Lower part of a helicopter's nose box, 20 a year. It must keep dust from a camera and an autopilot.

Datum: middle of the underside; x aft, z up, mm.
- Lid: 234x162, top at z119. It brings the top and, above z73, the front wall and left wall to x59. It hooks in left at x-75/25; catches hold it right at x-39/86, z93. It slides 9 left to come off.
- Camera: 84x108 at x-66, M3 threads 70x90, looking down through a 46x2 window.
- Autopilot: 76x112 at x24, M3 threads 64x100.
- Four isolators on the rear face: y±45, z18/94, M3 screws into M3x4 inserts, set hot in 4 mm holes.
- Cables leave left at x95.5, z46, through a 26 mm grommet, under a cover screwed on at x65/110, z12/104. A 2.5 mm lead leaves right at x20, z106.

The loaded box weighs 1.8 kg. A hard landing can pull each upper isolator with 525 N.

Ribs, pockets and bosses point in every direction, and 20 a year would not repay a mould. Sintered PA12 makes the tub in one piece. Walls are 2.5 mm and the floor 3 mm.

The rear wall needs the most care. A cross rib, 20 mm deep and 6 mm thick, stands level with the upper isolators and carries their pull to the side walls. Alone it would see 525 x 34 / 400 = 45 MPa, close to PA12's 48. Two upright ribs, 14 x 5 mm, and the wall share the load, and I estimate 31 MPa, still to be tested.

Hollow bosses lift camera and autopilot 10 mm above the underside and take their screws from below. The window sits in a recess from outside.

The rim stops 1 mm below the lid's edge, which leaves room for a foam seal, and lips stand behind the seam. Slots in the left lip take the lid's pegs, and pockets on the right guide its lugs to the catches.

The cables' ways out are filled against dust. Six cables take up only a tenth of the grommet's 22.5 mm bore, and the cover over it is open to the rear, so a slit plug of fine open-cell foam, 25 mm across and 10 mm long, fills the grommet round the cables. The foam must let air through, because the autopilot's barometer reads the pressure in the box. The hole on the right leaves 0.35 mm all round its lead, and silicone fills that gap: a neutral-curing one, since the vapour of the acid kind corrodes contacts.

CAD program (build123d, mm):

```python
"""Box tub."""

from math import cos, radians, sin
from build123d import *

CLEAR = {2: 2.4, 2.5: 2.9, 3: 3.4, 4: 4.5}  # clearance holes by thread
BOX_L = 234
BOX_W = 162
BOX_Z = 140
BOX_H = 119
SEAM = 73
BOX_WALL = 2.5
BOX_R = 6
MOUNT_Z = 196
ISOLATORS = [(y, MOUNT_Z + v) for y in (-45, 45) for v in (-38, 38)]
REAR_RIB_H, REAR_RIB_T, CROSS_RIB_H, CROSS_RIB_T = 14, 5, 20, 6
CATCHES, CATCH_Z, CATCH_PAD, CATCH_SCREWS, LUG_W, LUG_T, LID_SLIDE = (-39, 86), 93, 8.5, [(-7.5, -6.5), (7.5, 6.5)], 18, 4, 9
LID_PEGS = (-75, 25)
SEAL_GAP = 1
WINDOW_D = 46
WINDOW_T = 2
CABLE_HOLE = 26
CABLE_HOLE_AT = (95.5, 46)
LEAD_HOLE = (20, 106)
COVER_AT = (87.5, 58)
COVER_L = 55
COVER_HOLES = [(u, v) for u in (-22.5, 22.5) for v in (-46, 46)]
CAMERA_X, PILOT_X = -66, 24
CAMERA_HOLES = [(u, v) for u in (-35, 35) for v in (-45, 45)]
PILOT_HOLES = [(u, v) for u in (-32, 32) for v in (-50, 50)]
X, Y, Z = Vector(1, 0, 0), Vector(0, 1, 0), Vector(0, 0, 1)
ON_BASE = (Align.CENTER, Align.CENTER, Align.MIN)


def polar(r, angle):
    return r * cos(radians(angle)), r * sin(radians(angle))


def moved(points, to, angle=0):
    c, s = polar(1, angle)
    return [(to[0] + u * c - v * s, to[1] + u * s + v * c) for u, v in points]


def side_point(p, y):
    return Vector(p[0], y, p[1])


def holes(points, way, d, depth, mode=Mode.SUBTRACT):
    with Locations(*[Plane(p, z_dir=way).location for p in points]):
        Cylinder(d / 2, depth, align=ON_BASE, mode=mode)


def bosses(points, way, d, height):
    holes(points, way, d, height, Mode.ADD)


def block(x0, x1, y0, y1, z0, z1, mode=Mode.ADD):
    with Locations(((x0 + x1) / 2, (y0 + y1) / 2, (z0 + z1) / 2)):
        Box(abs(x1 - x0), abs(y1 - y0), abs(z1 - z0), mode=mode)


def box_shell():
    with BuildPart() as shell:
        with BuildSketch():
            RectangleRounded(BOX_L, BOX_W, BOX_R)
        extrude(amount=BOX_H)
        fillet(shell.edges().group_by(Axis.Z)[0] + shell.edges().group_by(Axis.Z)[-1], 2)
        with BuildSketch(Plane.XY.offset(BOX_WALL + 0.5)):
            RectangleRounded(BOX_L - 2 * BOX_WALL, BOX_W - 2 * BOX_WALL, BOX_R - BOX_WALL)
        extrude(amount=BOX_H - 2 * BOX_WALL - 0.5, mode=Mode.SUBTRACT)
        wall = -BOX_W / 2
        posts = [(x, wall, z) for x, z in moved(COVER_HOLES, COVER_AT)]
        bosses([(x, y + 1, z) for x, y, z in posts], Y, 8, 10)
        holes(posts, Y, 2.3, 11)
    return shell.part


def lid_share(gap):
    """The lid is the top, with the front and the left wall down to the seam; the wall behind the plug cover stays with the tub."""
    with BuildPart() as share:
        block(-BOX_L, COVER_AT[0] - COVER_L / 2 - SEAL_GAP + gap, -BOX_W, BOX_W / 2 - BOX_R - 1 + gap, SEAM - gap, BOX_H)
        block(-BOX_L, BOX_L, -BOX_W, BOX_W, BOX_H - BOX_WALL - gap, BOX_H)
    return share.part


PEG_TOP, LUG_Y = SEAM + 6.5, BOX_W / 2 - CATCH_PAD - 0.2

floor, inside, rim = BOX_WALL + 0.5, BOX_WALL + 0.3, SEAM - SEAL_GAP
pad, stop = BOX_W / 2 - CATCH_PAD, LUG_Y - LUG_T - LID_SLIDE
mounts = [(BOX_L / 2, y, z - BOX_Z) for y, z in ISOLATORS]
upper = max(z for _, _, z in mounts)
with BuildPart() as tub:
    add(box_shell())
    add(lid_share(SEAL_GAP), mode=Mode.SUBTRACT)
    block(-BOX_L / 2 + 12, COVER_AT[0], -BOX_W / 2 + 1, -BOX_W / 2 + inside + 2, rim - 4, rim)  # lips behind the seam, with slots for the lid's pegs
    block(-BOX_L / 2 + 12, COVER_AT[0], -BOX_W / 2 + inside, -BOX_W / 2 + inside + 2, rim - 4, PEG_TOP + 5)
    block(-BOX_L / 2 + 1, -BOX_L / 2 + inside + 2, -BOX_W / 2 + 12, BOX_W / 2 - 12, rim - 4, rim)
    block(-BOX_L / 2 + inside, -BOX_L / 2 + inside + 2, -BOX_W / 2 + 12, BOX_W / 2 - 12, rim - 4, SEAM + 4)
    for x in LID_PEGS:
        block(x - 6.4, x + 6.4, -BOX_W / 2, -BOX_W / 2 + 6, PEG_TOP - 3.6, PEG_TOP, Mode.SUBTRACT)
    for y in {y for y, _ in ISOLATORS}:  # ribs along the floor and up the rear wall
        block(-BOX_L / 2 + 1, BOX_L / 2 - 1, y - 1.5, y + 1.5, 1, floor + 6)
        block(BOX_L / 2 - REAR_RIB_H, BOX_L / 2 - 1, y - REAR_RIB_T / 2, y + REAR_RIB_T / 2, 1, BOX_H - 15)
    block(BOX_L / 2 - CROSS_RIB_H, BOX_L / 2 - 2, 2 - BOX_W / 2, BOX_W / 2 - 2, upper - CROSS_RIB_T / 2, upper + CROSS_RIB_T / 2)  # takes the upper isolators' pull to the side walls
    bosses(mounts, -X, 12, 8)
    holes(mounts, -X, 4, 5.5)
    feet = moved(CAMERA_HOLES, (CAMERA_X, 0)) + moved(PILOT_HOLES, (PILOT_X, 0))
    bosses([(*p, 1) for p in feet], Z, 10, floor + 6)
    holes(feet, Z, CLEAR[3], floor + 7)
    bosses([(CAMERA_X, 0, 1)], Z, WINDOW_D + 4, floor + 1)  # the camera looks down through a window
    holes([(CAMERA_X, 0)], Z, WINDOW_D + 0.4, WINDOW_T)
    holes([(CAMERA_X, 0)], Z, WINDOW_D - 6, floor + 2)
    for x in CATCHES:
        block(x - 12, x + 12, pad, BOX_W / 2 - 1, CATCH_Z - 11, CATCH_Z + 11)
        block(x - 12, x + 12, stop - 2.5, pad, CATCH_Z - 11, CATCH_Z - 3)  # a pocket that guides the lid's lug onto the stud
        block(x - LUG_W / 2 - 0.25, x + LUG_W / 2 + 0.25, stop, pad, CATCH_Z - 8.2, CATCH_Z, Mode.SUBTRACT)
        holes([(x, BOX_W / 2, CATCH_Z)], -Y, 11, CATCH_PAD)
        holes([(x + u, BOX_W / 2, CATCH_Z - v) for u, v in CATCH_SCREWS], -Y, 2.3, CATCH_PAD)
    holes([side_point(CABLE_HOLE_AT, -BOX_W / 2)], Y, CABLE_HOLE, BOX_WALL)  # open-cell foam fills its grommet round the cables
    holes([side_point(LEAD_HOLE, BOX_W / 2)], -Y, 3.2, BOX_WALL)  # sealed round the lead with silicone

result = tub.part
```
